- Front leg at the wheeled end of a grill cart, between firebox, shelf and axle.
- Datum: the leg's outer corner at its foot; x inward along the cart, y to the rear, z up. Sizes in mm.
- The firebox's underside is at z = 496. Its frame has upright faces at y = 1.2 and x = 1.2, with M6 threads at x = 32 and 75 in front and at y = 31 on the side, all at z = 458. The front face ends at x = 96.
- The shelf's flanges, z = 0 to 38, lie in the same two planes, with an M6 thread at y = 31, z = 18.
- A 16 mm axle runs along y at x = 33, z = 21. A 20 mm spacer bears on the leg's front.
- The tyre starts 11 in front of the leg.
- Load: 500 N upward at the axle, 63 N sideways when pushed.
- Outdoors, washed. 1,200 a year.

Both neighbours present two faces at right angles, so a corner-shaped leg can lie against them and take plain screws. I fold it as a channel from 1.2 mm stainless 304, laser cut with all its holes.

The front is 106 mm wide at the top, enough for both frame screws and to clear the frame's end, and narrows to 58 mm at the foot. Bending from a push is largest at the top: the axle is 475 mm below it, and 63 N x 475 mm = 30 Nm, which gives about 4 MPa there.

The outer flange is 60 mm deep. The inner one is 45 mm and starts about 41 mm up, above the shelf, which can then sit inside the leg.

The axle's hole is 16.3 mm. It bears 500 N on 16 x 1.2 mm, or 26 MPa, so the thin sheet needs no bush.

CAD program (CadQuery, mm):

```python
"""Front wheel leg. A tapered channel with its outer corner on the z axis."""

import math

import cadquery as cq

T = 1.2
CLEAR = {4: 4.5, 5: 5.5, 6: 6.6, 8: 9}          # clearance holes
BOX_Z = 653
LEG_X, LEG_Y, LEG_Z, LEG_TOP, LEG_FOOT = 604, 289, 157, 106, 60
LEG_SIDE, LEG_RETURN = 60, 45                   # the flanges' depth
LEG_SCREW_X, LEG_SCREW_H, SIDE_SCREW_Y = (529, 572), -38, 258
SHELF_DROP, SHELF_SCREW_Z, SHELF_SCREW_X = 38, 175, (510, 574)
WHEEL_R = 178
WHEEL_X = -571
AXLE_D = 16


def fold(plane, width, depth, start, end, t=T):
    """A folded angle with its outer corner on the plane's origin, from start to end along the normal."""
    s = math.copysign(1, width)
    return (
        cq.Workplane(plane)
        .workplane(offset=start)
        .moveTo(width, 0)
        .lineTo(s * 2 * t, 0)
        .tangentArcPoint((0, 2 * t), relative=False)
        .lineTo(0, depth)
        .lineTo(s * t, depth)
        .lineTo(s * t, 2 * t)
        .tangentArcPoint((s * 2 * t, t), relative=False)
        .lineTo(width, t)
        .close()
        .extrude(end - start)
    )


def pierce(part, plane, d, *points, reach=4):
    """Cuts holes through the sheet that lies at the plane."""
    return part.cut(cq.Workplane(plane).pushPoints(points).circle(d / 2).extrude(reach, both=True))


def handed(part, side):
    """The right-hand piece as it is, or its mirror image for the left."""
    return part if side > 0 else part.mirror("YZ")


hand = -1
axle = True

high = BOX_Z - LEG_Z
lean = cq.Vector(LEG_FOOT - LEG_TOP, 0, high).normalized()
inset = 2 * T / lean.z
slope = cq.Plane(origin=(-LEG_FOOT, 0, 0), xDir=(lean.z, 0, -lean.x), normal=lean)

leg = (
    cq.Workplane("XZ")
    .polyline([(-10, 0), (-10, high), (inset - LEG_TOP, high), (inset - LEG_FOOT, 0)])
    .close()
    .extrude(-T)
    .union(fold("XY", -20, LEG_SIDE, 0, high))
    .union(fold(slope, 20, LEG_RETURN, SHELF_DROP + 3, high - 1))
)
leg = pierce(leg, "XZ", CLEAR[6], *[(x - LEG_X, high + LEG_SCREW_H) for x in LEG_SCREW_X])
leg = pierce(leg, "YZ", CLEAR[6], *[(LEG_Y - SIDE_SCREW_Y, z) for z in (SHELF_SCREW_Z - LEG_Z, high + LEG_SCREW_H)])
if axle:
    leg = pierce(leg, "XZ", AXLE_D + 0.3, (-WHEEL_X - LEG_X, WHEEL_R - LEG_Z))
else:
    leg = pierce(leg, "XZ", CLEAR[6], (SHELF_SCREW_X[1] - LEG_X, SHELF_SCREW_Z - LEG_Z))

result = handed(leg, hand)
```
